The lift of a robot's tool shaft is driven by a rotating ball screw nut, and this pulley hangs under that nut. Counting downward from the nut's lower end, a 36 mm round with six M4 threads on a 25 mm circle: a fixed plate lies 2.5 mm above, the 10 mm wide 3GT belt is centred 5 mm below, and another pulley turns from 13.5 mm below. The 16 mm shaft slides and turns through the middle. The belt comes from a 32-tooth motor pulley and gears down 1.5:1, with 1.44 N m at peak and up to 3750 rpm here. It is laid on slack before the motor is fitted. Yearly need: 400.

The ratio asks for 48 teeth, and the peak pull is 1.44 / 0.0229 = 63 N, light for a 10 mm belt. Height is what is scarce: 16 mm between the plate above and the pulley below. The part is 14.5 mm high, with 0.5 mm over it and 1 mm under it.

It is turned from toothed 6061 bar, light for a nut that reverses at 3750 rpm. A 36 mm seat, 2 mm deep, centres it on the nut. The M4 heads, 4 mm high, sink into a well 4.5 mm deep, and 8 mm of web stays under them. The bore is 18 mm; with the screws on a 25 mm circle their heads just reach its edge and do not enter it.

A staked steel flange, 50 mm across, sits 1 mm under the belt. It stops the belt from sinking and holds it while slack. The upper end has no flange but a 0.5 mm chamfer, over which the belt slips on.

The model, in build123d:

```python
"""Screw pulley, modelled upside down: z = 0 is its upper end in the robot, 2 mm above the nut's lower end, and z points down.

"Upper" and "lower" in the functions are as modelled.
"""

import functools
import math
from types import SimpleNamespace as Sizes
from build123d import *

LEAD_IN = 0.5  # chamfer on the nut's seat
CLEAR = {3: 3.4, 4: 4.5, 5: 5.5, 6: 6.6, 8: 9}
NUT_D = 36
NUT_BOLTS = 6
SCREW_PCD = 25
QUILL_HOLE = 18
LIFT = Sizes(pitch=3, small=32, large=48, width=10, length=306, z=214.5)  # 3GT
PITCH_LINE = 0.381
GAP_DEPTH, GAP_R, GAP_FLANK, GAP_TIP_R = 1.2, 0.9, 10, 0.3  # the 3GT groove, for a belt tooth of R0.85 x 1.14
PULLEY_SEAT = 2
PULLEY_FLANGE_T = 1
PULLEY_EDGE = 0.5
FLANGE_48 = Sizes(d=50, bore=39)
STAKE = 0.5
SPIGOT_L = PULLEY_FLANGE_T + STAKE
SCREW_PULLEY = Sizes(belt=LIFT, h=14.5, well=34, well_depth=4.5, pcd=SCREW_PCD, flange=FLANGE_48, both=False)
HANGING = (Align.CENTER, Align.CENTER, Align.MAX)


def ring(pcd, count, start=0, x=0):
    """The points of a bolt circle."""
    turns = [math.radians(start + 360 * k / count) for k in range(count)]
    return [(x + pcd / 2 * math.cos(t), pcd / 2 * math.sin(t)) for t in turns]


def on(plane, points):
    """Places on a face, for holes that go into it."""
    return Locations(*[plane * Pos(*p) for p in points])


def top(z):
    return Plane.XY.offset(z)


def under(z):
    """A face that looks down; its x and y are the piece's y and x."""
    return Plane((0, 0, z), x_dir=(0, 1, 0), z_dir=(0, 0, -1))


def below(z, points):
    return on(under(z), [(y, x) for x, y in points])


def bore(d, depth):
    Cylinder(d / 2, depth, align=HANGING, mode=Mode.SUBTRACT)


def seat(d, depth):
    """A bore with a lead-in."""
    bore(d, depth)
    Cone(d / 2, d / 2 + LEAD_IN, LEAD_IN, align=HANGING, mode=Mode.SUBTRACT)


def section(points):
    """A half section through (radius, z), for a revolve about Z."""
    with BuildSketch(Plane.XZ) as half:
        Polygon(*points, align=None)
    return half.sketch


def tip_radius(pitch, teeth):
    return pitch * teeth / (2 * math.pi) - PITCH_LINE


@functools.cache
def toothed(pitch, teeth):
    """The outline of a 3GT pulley: round-bottomed grooves, flanks that open toward the rim, and rounded tips."""
    tip, flank = tip_radius(pitch, teeth), math.radians(GAP_FLANK)
    x, y = tip - GAP_DEPTH + GAP_R * (1 - math.sin(flank)), GAP_R * math.cos(flank)  # where bottom and flank meet
    mouth = y + (tip - x) * math.tan(flank)
    with BuildSketch() as groove:
        with BuildLine():
            ThreePointArc((x, -y), (tip - GAP_DEPTH, 0), (x, y))
            Polyline((x, y), (tip, mouth), (tip, -mouth), (x, -y))
        make_face()
    with BuildSketch() as wheel:
        Circle(tip)
        with PolarLocations(0, teeth):
            add(groove.sketch, mode=Mode.SUBTRACT)
        fillet([v for v in wheel.vertices() if math.hypot(v.X, v.Y) > tip - 0.01], GAP_TIP_R)
    return wheel.sketch


def belt_lead_in(belt, z, side):
    """The chamfer over which a belt slips on, at the upper (side 1) or lower end of the teeth."""
    tip = tip_radius(belt.pitch, belt.large)
    revolve(section([(tip - PULLEY_EDGE, z), (tip + 1, z), (tip + 1, z - side * (PULLEY_EDGE + 1))]), Axis.Z, mode=Mode.SUBTRACT)


def flange_spigot(flange, z, side, staked):
    """The seat of a flange at the upper (side 1) or lower end z of a pulley; a ring punch drives its edge out over the flange."""
    r = flange.bore / 2
    edge = [(r, STAKE), (r + STAKE, STAKE), (r + STAKE, 0), (r - STAKE, 0), (r - 2 * STAKE, STAKE), (r - 3 * STAKE, 0)] if staked else [(r, 0)]
    revolve(section([(a, z - side * b) for a, b in [(0, SPIGOT_L), (r, SPIGOT_L), *edge, (0, 0)]]), Axis.Z)


size = SCREW_PULLEY
staked = True

start = SPIGOT_L * size.both
with BuildPart() as pulley:
    extrude(top(start) * toothed(size.belt.pitch, size.belt.large), size.h - SPIGOT_L - start)
    flange_spigot(size.flange, size.h, 1, staked)
    if size.both:
        flange_spigot(size.flange, 0, -1, staked)
    else:
        belt_lead_in(size.belt, 0, -1)
    with below(0, [(0, 0)]):
        seat(NUT_D, PULLEY_SEAT)
    with on(top(size.h), [(0, 0)]):
        bore(size.well, size.well_depth)
        bore(QUILL_HOLE, size.h)
    with on(top(size.h), ring(size.pcd, NUT_BOLTS)):
        bore(CLEAR[4], size.h)

result = pulley.part
```
